This is the fixed top of a robot car's swivel caster, hung from four M4 posts, 6 mm across flats, on a 41.5 x 32 mm pattern about the swivel axis. With z 0 at the posts' lower ends, eighteen 3 mm balls circle the axis at radius 8.8 mm and z −5.8; the turning crown below holds them from underneath and outside, has a 13.6 mm hole and rises to z −3.9 at radius 12.3 mm, and this part must hold the balls from above and inside, with up to 64 N on one side of the ring. A fixed lower cup, flat to radius 3.9 mm, meets it at z −6.7 round a 4 mm kingpin, and 10,000 casters a year are built for dry, dusty floors.

One pressing can be the mounting flange, the ball race and the spacer down to the cup. I use 1.5 mm DC01 steel, which draws well, and case harden it afterwards, because soft sheet would dent under the balls.

The flange is 52 x 42 mm, which leaves 5 mm from the hole centres to the nearest edge. The centre is dished so that its underside lands flat on the cup at z −6.7. The dish's wall is a 45° cone placed 1.52 mm from the ball centres, so it touches each ball above and inside with 0.02 mm to spare. At that angle it takes both the upward load and the side load.

The dish passes inside the crown's ridge and leaves too narrow a gap for a ball to escape. The post holes are 4.5 mm and the kingpin hole is 4.1 mm. Zinc plating follows.

CAD program (build123d, mm):

```python
"""Caster plate."""

import math
from build123d import *

CASTER_PITCH = (41.5, 32)
CLEARANCE = {2.5: 2.9, 3: 3.4, 4: 4.5}
M4 = 4
TOP_PLATE, TOP_PLATE_R, TOP_PLATE_T = (52, 42), 3, 1.5
CASTER_HOLES = [(i * CASTER_PITCH[0] / 2, j * CASTER_PITCH[1] / 2) for i in (-1, 1) for j in (-1, 1)]
CROWN_Z = -8.5
BALL_D = 3
RACE_R = 8.8
UPPER_BALL_Z = -5.8
BALL_PLAY = 0.02
GROOVE_R = BALL_D / 2 + BALL_PLAY
DISH_Z = -6.7
DISH_ANGLE = 45
DISH_R = 1.5
KINGPIN_HOLE_D = 4.1


def tan(angle):
    return math.tan(math.radians(angle))


def rounded_path(corners, close=False):
    """A line through corners (u, v) or (u, v, radius)."""
    points, edges = [Vector(c[0], c[1]) for c in corners], []
    spans = []
    for k, (corner, p) in enumerate(zip(corners, points)):
        if len(corner) == 2:
            spans.append((p, p))
            continue
        back, on = (points[k - 1] - p).normalized(), (points[(k + 1) % len(points)] - p).normalized()
        half = math.radians(back.get_angle(on)) / 2
        spans.append((p + back * (corner[2] / math.tan(half)), p + on * (corner[2] / math.tan(half))))
        edges.append(Edge.make_three_point_arc(spans[-1][0], p + (back + on).normalized() * corner[2] * (1 / math.sin(half) - 1), spans[-1][1]))
    for (_, a), (b, _) in zip(spans, spans[1:] + spans[:1] * close):
        if (b - a).length > 1e-6:
            edges.append(Edge.make_line(a, b))
    return Wire.combine(edges)[0]


def outline(corners):
    """The face inside corners (u, v) or (u, v, radius)."""
    face = Face(rounded_path(corners, close=True))
    return face if face.normal_at().Z > 0 else -face


def turned(corners, mode=Mode.ADD, at=(0, 0)):
    """Revolves the section through corners (r, z) or (r, z, radius) about an upright axis."""
    return revolve(Pos(*at) * (Plane.XZ * outline(corners)), Axis((*at, 0), (0, 0, 1)), mode=mode)


def underside(corners, thickness):
    """The other face of a sheet whose top runs outward through corners."""
    points, other = [Vector(c[0], c[1]) for c in corners], []
    ways = [(b - a).normalized() for a, b in zip(points, points[1:])]
    for corner, p, a, b in zip(corners, points, ways[:1] + ways, ways + ways[-1:]):
        q = p + Vector(a.Y + b.Y, -a.X - b.X) * (thickness / (1 + a.dot(b)))
        other.append((q.X, q.Y, *(r + math.copysign(thickness, a.cross(b).Z) for r in corner[2:])))
    return other


def dish_section(reach):
    """Top face of the caster plate: a dish whose cone is the upper balls' inner race."""
    contact = RACE_R - (GROOVE_R + TOP_PLATE_T) / math.sin(math.radians(DISH_ANGLE))
    radius = lambda z: contact + (z - UPPER_BALL_Z) / tan(DISH_ANGLE)
    floor = DISH_Z + TOP_PLATE_T
    return [(0, floor), (radius(floor), floor, DISH_R), (radius(0), 0, DISH_R + TOP_PLATE_T), (reach, 0)]


top = dish_section(max(TOP_PLATE))
with BuildPart() as plate:
    turned(top + underside(top, TOP_PLATE_T)[::-1])
    with BuildSketch():
        RectangleRounded(*TOP_PLATE, TOP_PLATE_R)
    extrude(amount=CROWN_Z, mode=Mode.INTERSECT)
    Hole(KINGPIN_HOLE_D / 2)
    with Locations(*CASTER_HOLES):
        Hole(CLEARANCE[M4] / 2)

result = plate.part
```
